A drone's arms are octagonal tubes, held between flat plates at the root and again at the motor end. This part fills the space between tube and plate on one side; a counterpart faces it across the tube.

- Tube: 48 wide, 50 high, corners cut by 17 across and 10 down, edges rounded to 4 mm.
- The plate lies 27 mm from the tube's middle plane and has 3.4 mm holes 27 mm to each side of the axis.
- Grip without play and without glue; tubes must be replaceable.
- Worst load: 120 N of thrust, 700 mm from the aircraft's centre, on a tube held at 205 and 270 mm. That puts about 0.9 kN across the tube at the outer place.
- Room: 14 mm along the tube, 64 mm across.
- Mass counts, since an aircraft carries sixteen. 1,600 a year.

Everything depends on squeezing an octagonal tube between two flat plates. Each piece is half a collar that follows the tube's upper or lower half. It stops 0.3 mm short of the middle plane, so the pair never meets and the bolts' pull goes into the tube.

It is 61 mm wide and 8 mm thick, milled flat from 6061 plate; the tube's seat and the outline come from the same side. Two 3.4 mm holes run through its height. At the outer root the 0.9 kN is shared by two M3 bolts, 460 N each, or about 90 MPa in the thread's 5 mm².

Over the tube's crown only 2 mm remains, but the plate backs it. The tube's bevels leave solid corners that carry little, so each has a 6 mm hole with at least 1.5 mm of wall round it.

CAD program (FreeCAD, mm):

```python
"""Boom clamp."""

import FreeCAD as App
import Part
from FreeCAD import Vector

M3 = 3.4
BOOM_H = 50
BOOM_R = 4
BOOM_W = 48
BOOM_BEVEL = (17, 10)
ARM_TUBE = (BOOM_W, *BOOM_BEVEL)
CLAMP_T, CLAMP_SLIT, HALF_GAP = 8, 0.3, 27
CLAMP_W, CLAMP_BOLT, CLAMP_HOLE, CLAMP_HOLE_AT = 61, 27, 6, (20.5, 22.5)  # an arm's clamp, with a lightening hole in each corner
BOTH = (-1, 1)


def prism(points, thickness):
    """An outline across x, extruded evenly to both sides."""
    corners = [Vector(-thickness / 2, y, z) for y, z in points]
    face = Part.Face(Part.makePolygon(corners + corners[:1]))
    return face.extrude(Vector(thickness, 0, 0))


def boom_section(tube, thickness):
    """A length of an arm's tube along x, with its corners rounded."""
    width, across, down = tube
    y, z = width / 2, BOOM_H / 2
    top, side = y - across, z - down
    half = [(top, -z), (y, -side), (y, side), (top, z)]
    boom = prism(half + [(-a, -b) for a, b in half], thickness)
    corners = [e for e in boom.Edges if e.BoundBox.XLength > thickness / 2]
    return boom.makeFillet(BOOM_R, corners)


def clamp_half(tube, width):
    """The two halves stand 0.6 apart, so that the bolts squeeze the boom."""
    y, bevel = width / 2, 1
    clamp = prism([
        (-y, CLAMP_SLIT),
        (y, CLAMP_SLIT),
        (y, HALF_GAP - bevel),
        (y - bevel, HALF_GAP),
        (-y + bevel, HALF_GAP),
        (-y, HALF_GAP - bevel),
    ], CLAMP_T)
    holes = [
        Part.makeCylinder(CLAMP_HOLE / 2, CLAMP_T, Vector(-CLAMP_T / 2, i * CLAMP_HOLE_AT[0], CLAMP_HOLE_AT[1]), Vector(1, 0, 0))
        for i in BOTH
    ]
    return clamp.cut(boom_section(tube, 2 * CLAMP_T)).cut(holes)


clamp = clamp_half(ARM_TUBE, CLAMP_W)
bolts = [Part.makeCylinder(M3 / 2, HALF_GAP, Vector(0, i * CLAMP_BOLT, 0)) for i in BOTH]

result = clamp.cut(bolts).removeSplitter()
Part.show(result)
```
